A hoe arm swings on a 12 mm shoulder screw in two ball bearings, 12 x 32 x 10 mm, whose lower faces are 65.5 mm apart. This part keeps the bearings' inner rings at that distance: from the lower bearing's upper face as datum, the other ring begins at 55.5 mm. The inner rings are 18.4 mm across. Around the screw there is a fixed bore of 25 mm. A nut on the screw clamps arm, rings and this part with about 10 kN, and the whole stack swings through 23 degrees several times a second. The place is close to the soil, behind sealed bearings. Thirty a year.

Without a solid link between the inner rings, the nut would push them toward each other and load the balls sideways. A tube of exactly 55.5 mm takes the clamp force instead.

I make it 18 mm outside, just under the inner ring's 18.4 mm, so it touches only the ring that swings with it. That leaves 3.5 mm to the fixed bore. The bore is 12.2 mm, free on the screw. After 0.5 mm chamfers each end face has 110 mm², and 10 kN gives 91 MPa.

The material is 304 stainless, which needs no plating that could upset the length. It is cut from bright bar: faced, chamfered and drilled in a collet, so the outside needs no turning.

CAD program (FreeCAD, mm):

```python
"""Pivot tube."""

import FreeCAD as App
import Part
from FreeCAD import Vector

TOOL_BAR_Z = 203
TOWER_H = 80
TOWER_TOP = TOOL_BAR_Z + TOWER_H
PIVOT_D = 12
PIVOT_BEARING_W = 10
PIVOT_SPACER = 10.5
SWING_TOP = 197
PIVOT_BEARINGS = (SWING_TOP + PIVOT_SPACER, TOWER_TOP - PIVOT_BEARING_W)
EDGE = 0.5  # lead-in and edge break

PIVOT_TUBE = (18, PIVOT_D + 0.2, PIVOT_BEARINGS[1] - PIVOT_BEARINGS[0] - PIVOT_BEARING_W)


def spacer(outside, bore, length):
    ring = Part.makeCylinder(outside / 2, length)
    rims = [e for e in ring.Edges if isinstance(e.Curve, Part.Circle)]
    ring = ring.makeChamfer(EDGE, rims)
    return ring.cut(Part.makeCylinder(bore / 2, length + 2, Vector(0, 0, -1)))


result = spacer(*PIVOT_TUBE)
Part.show(result)
```
